The front end of a moving steel frame has a sheet cover over its gear rack. The cover's two side cheeks hang down past the frame and need something solid to be screwed to. Design that piece; 150 a year.

Datum: the frame plate's front edge, its middle line and its underside.
- The plate is mild steel, 10 mm thick and 113 mm wide here.
- A steel nose plate closes the front, at the datum edge, and reaches 25 mm below the plate.
- The cheeks are 114 mm apart inside and reach 25 mm down and 32 mm back. Each has two 6.6 mm holes, 7 and 23 mm behind the edge, 15 mm below the plate.

The cover comes off for service and takes knocks from people and tools. The frame is painted after welding.

Four screws in two opposite directions need thread depth, and a short piece of solid bar gives it with no bending or extra joints. The block is S235, so it can be welded under the frame plate and painted with it.

Its length is 113.4 mm, which leaves 0.3 mm to each cheek: the cover slides over it, and the screws hardly bend the sheet when they pull it in. It is 25 mm high, level with the lower edge of the nose plate and cheeks. The depth of 30 mm puts 7 mm between each screw's centre and the nearest edge, and stays within the cheeks.

Each end has two M6 threads, 12 mm deep, or twice the screw's diameter. The block is sawn from flat bar and drilled in a jig.

The model, in CadQuery:

```python
"""Nose block: the origin is on the frame plate's underside and middle line, 305 mm behind its front edge; y runs to the rear."""

import cadquery as cq

sheet = 3
bed_near = -305
hood_width = 120
nose_drop = 25
nose_block_depth = 30
PITCH = {3: 0.5, 4: 0.7, 5: 0.8, 6: 1, 8: 1.25, 10: 1.5, 12: 1.75, 16: 2}
TAP_DRILL = {4: 3.3, 5: 4.2, 6: 5, 8: 6.8, 10: 8.5, 12: 10.2, 16: 14}


def tapped(body, face, middle, spacing, m, depth):
    """A pair of blind tapped holes, side by side in one face."""
    return (
        body.faces(face)
        .workplane(origin=middle)
        .rarray(spacing, 1, 2, 1)
        .cboreHole(TAP_DRILL[m], m, depth, depth + 3 * PITCH[m])
    )


nose_block_length = hood_width - 2 * sheet - 0.6
cheek_middle = (0, bed_near + nose_block_depth / 2, -15)

result = cq.Workplane("XY", origin=(0, bed_near, -nose_drop)).box(
    nose_block_length, nose_block_depth, nose_drop, centered=(True, False, False)
)
for face in ("<X", ">X"):
    result = tapped(result, face, cheek_middle, 16, 6, 12)
```
